This part bridges two posts in a haptic contact module and carries the slide that parts two finger contacts. x runs from the slide's middle, heights from the post tops, depths from the posts' front faces.

- Posts: 24 wide, 20 deep, at x −107 and 79. Each top has two M3 threads 12 apart along x and a 3 mm dowel between, at depth 10.
- Rail: 9 × 158 mm, eight M3 screws at 20 pitch, height 10, seat at depth 0.
- Drive screw: height 45, depth 5. Its supports and motor bracket seat at depth 15.
- Support screws: M4 at x −72.5, heights 32 and 58; M3 at x 69.5, heights 35 and 55.
- Bracket: M2.5 threads at x −105 and −112, height 45.
- 2 mm locating pins (x/height): −67.5/58, −77.5/32, 69.5/59.5, 69.5/30.5, −100.5/40.5, −113.5/40.5.
- Push: up to 40 N at height 97.
- One a year.

The rail wants a stiff, straight seat, and the screw supports want one 15 mm further back. An L-section gives both: a 20 mm square bar on the posts, and a 5 mm wall rising to 62 mm behind the screw.

It is milled from stainless steel 304. Over the 186 mm between posts, the bar alone bends 40 × 186³ / (48 × 193,000 × 13,333) = 0.002 mm under 40 N. Twist adds 40 × 87 × 93 / (2 × 75,000 × 22,600) = 0.0001 rad, or 0.01 mm at the contacts.

The post screws drop through the bar from above, with their heads sunk 6 mm. The rail is pushed against two 3 mm pins at x ±50 before it is screwed down. Reaming these holes in the same set-up as the 2 mm pin holes puts rail, screw and motor in line. The bracket's screws come through the wall from behind, in countersinks, because the motor covers its foot.

The model, in CadQuery:

```python
"""Beam, lying on its back: x as in the brief, y = height - 31, z = 20 - depth."""

import math
import cadquery as cq

FINGER_X = 29.5  # each finger's yaw axis from the middle
FINGER_STROKE = 57
THREAD_PITCH = {1.6: 0.35, 2: 0.4, 2.5: 0.45, 3: 0.5, 4: 0.7, 6: 1}
CLEARANCE = {1.6: 1.8, 2: 2.4, 2.5: 2.9, 3: 3.4, 4: 4.5, 6: 6.6}
SUNK_HEAD = {1.6: (3, 0.9), 2.5: (5.6, 1.5)}  # countersunk, M2.5 to ISO 10642: diameter, key
LEAD_IN = 0.3
DRILL_POINT = 140
DOWEL_D, DOWEL_L = 3, 8
PIN_D = 2
RAIL_W = 9
RAIL_PITCH = 20
RAIL_HOLES = 8
FINGER_GUIDE_L = 21.5
COUPLING_L = 11.5
FRAME_LEFT, FRAME_RIGHT = -119, 91
POST_W = 24
POST_D = 20
POST_SCREWS = 12
POST_X = (FRAME_LEFT + POST_W / 2, FRAME_RIGHT - POST_W / 2)
BED_W, BED_FLOOR, BAR = 62, 5, 20  # the L-section: its height, its wall and its square bar
RAIL_Y = BAR / 2 - BED_W / 2
SCREW_Y = 14
POST_SCREW_SINK = 6
DATUM_PIN_L, DATUM_PIN_H = 6, 1.5  # the rail is pushed against two pins and then screwed down
SUPPORT_L = 15
SUPPORT_SCREWS = 26
END_L = 9
END_SCREWS = 20
BRACKET_T = 4
BRACKET_SCREWS = (-7, -14)
SUPPORT_PINS, END_PINS = ((-2.5, 13), (-12.5, -13)), ((END_L / 2, 14.5), (END_L / 2, -14.5))
GROOVE_Y = -4.5
BRACKET_PINS = (-2.5, -15.5)
COUPLING_AT = -SUPPORT_L - 0.5
MOTOR_AT = COUPLING_AT - COUPLING_L - 2 - BRACKET_T
LUG_T = 3
CARRIAGE_W = 20
GUIDE_INSET = 4.25  # a finger's guide block lies nearer the middle than its yaw axis
FINGER_IN = FINGER_X - GUIDE_INSET - FINGER_GUIDE_L / 2
FINGER_OUT = FINGER_STROKE - FINGER_IN
FINGER_NUT_X = FINGER_X - CARRIAGE_W / 2
FINGER_SPAN = 2 * (FINGER_NUT_X + LUG_T + FINGER_OUT)
UP = (0, 0, 1)
DOWN = (0, 0, -1)
PLUS_Y = (0, 1, 0)
MINUS_Y = (0, -1, 0)


class Holes:
    def __init__(self, kind, d, depth, way, at, through=False):
        self.kind = kind  # drill, tap, ream, bore (flat) or sink
        self.d = d
        self.depth = depth
        self.way = way
        self.at = at
        self.through = through


def pilot(holes):
    """Diameter and full depth of the drill that goes before a tap or a reamer."""
    if holes.kind == "tap":
        return holes.d - THREAD_PITCH[holes.d], holes.depth + 1.6 * THREAD_PITCH[holes.d]
    if holes.kind == "ream":
        return round(holes.d - 0.2, 1), holes.depth + 0.6
    return holes.d, holes.depth


def hole_shape(holes):
    """One hole, from its mouth along +z."""
    r, (d, deep) = holes.d / 2, pilot(holes)
    mouth = [(r + LEAD_IN, 0), (r, LEAD_IN)] if holes.kind == "ream" else [(r, 0)]
    if holes.kind == "sink":
        floor = [(0, r)]
    elif holes.through or holes.kind == "bore":
        floor = [(r, holes.depth), (0, holes.depth)]
    else:
        step = [(r, holes.depth), (d / 2, holes.depth)] if d < holes.d else []
        floor = [*step, (d / 2, deep), (0, deep + d / 2 / math.tan(math.radians(DRILL_POINT / 2)))]
    return (
        cq.Workplane("XZ")
        .polyline([(0, 0), *mouth, *floor])
        .close()
        .revolve(360, (0, 0, 0), (0, 1, 0))
        .val()
    )


def drill(body, table):
    for holes in table:
        shape = hole_shape(holes)
        for at in holes.at:
            body = body.cut(shape.moved(cq.Location(cq.Plane(origin=at, normal=holes.way))))
    return body


RAIL_SCREWS = [(k - (RAIL_HOLES - 1) / 2) * RAIL_PITCH for k in range(RAIL_HOLES)]
POST_SCREW_X = [x + s * POST_SCREWS / 2 for x in POST_X for s in (-1, 1)]
RAIL_PINS = [(x, (RAIL_W + DOWEL_D) / 2) for x in (RAIL_SCREWS[1], RAIL_SCREWS[-2])]
GROOVE_PINS = [(MOTOR_AT + x, GROOVE_Y) for x in BRACKET_PINS]


def slide_pins(span):
    """From the fixed support's face, across from the screw."""
    return [*SUPPORT_PINS, *[(span + x, y) for x, y in END_PINS]]


def slide_holes(start, span, rail_at):
    """What one screw slide asks of its bed: the rail, both supports, and all their pins."""
    return [Holes("tap", 3, 6, DOWN, [(rail_at + x, RAIL_Y, BAR) for x in RAIL_SCREWS]),
            Holes("ream", DOWEL_D, DATUM_PIN_L - DATUM_PIN_H, DOWN, [(rail_at + x, RAIL_Y + y, BAR) for x, y in RAIL_PINS]),
            Holes("ream", PIN_D, BED_FLOOR, DOWN, [(start + x, SCREW_Y + y, BED_FLOOR) for x, y in slide_pins(span) + GROOVE_PINS], True),
            Holes("tap", 4, BED_FLOOR, DOWN, [(start - SUPPORT_L / 2, SCREW_Y + s * SUPPORT_SCREWS / 2, BED_FLOOR) for s in (-1, 1)], True),
            Holes("tap", 3, BED_FLOOR, DOWN, [(start + span + END_L / 2, SCREW_Y + s * END_SCREWS / 2, BED_FLOOR) for s in (-1, 1)], True)]


BEAM_BRACKET_AT = [(MOTOR_AT - FINGER_SPAN / 2 + x, SCREW_Y, 0) for x in BRACKET_SCREWS]
BEAM_HOLES = slide_holes(-FINGER_SPAN / 2, FINGER_SPAN, 0) + [
    Holes("drill", CLEARANCE[2.5], BED_FLOOR, UP, BEAM_BRACKET_AT, True),
    Holes("sink", SUNK_HEAD[2.5][0], 0, UP, BEAM_BRACKET_AT),
    Holes("drill", CLEARANCE[3], BAR, PLUS_Y, [(x, -BED_W / 2, POST_D / 2) for x in POST_SCREW_X], True),
    Holes("ream", DOWEL_D, DOWEL_L / 2, PLUS_Y, [(x, -BED_W / 2, POST_D / 2) for x in POST_X]),
    Holes("bore", 6.5, POST_SCREW_SINK, MINUS_Y, [(x, BAR - BED_W / 2, POST_D / 2) for x in POST_SCREW_X])]

part = (
    cq.Workplane("YZ", origin=(FRAME_LEFT, 0, 0))
    .polyline([
        (-BED_W / 2, 0),
        (BED_W / 2, 0),
        (BED_W / 2, BED_FLOOR),
        (BAR - BED_W / 2, BED_FLOOR),
        (BAR - BED_W / 2, BAR),
        (-BED_W / 2, BAR),
    ])
    .close()
    .extrude(FRAME_RIGHT - FRAME_LEFT)
)

result = drill(part, BEAM_HOLES)
```
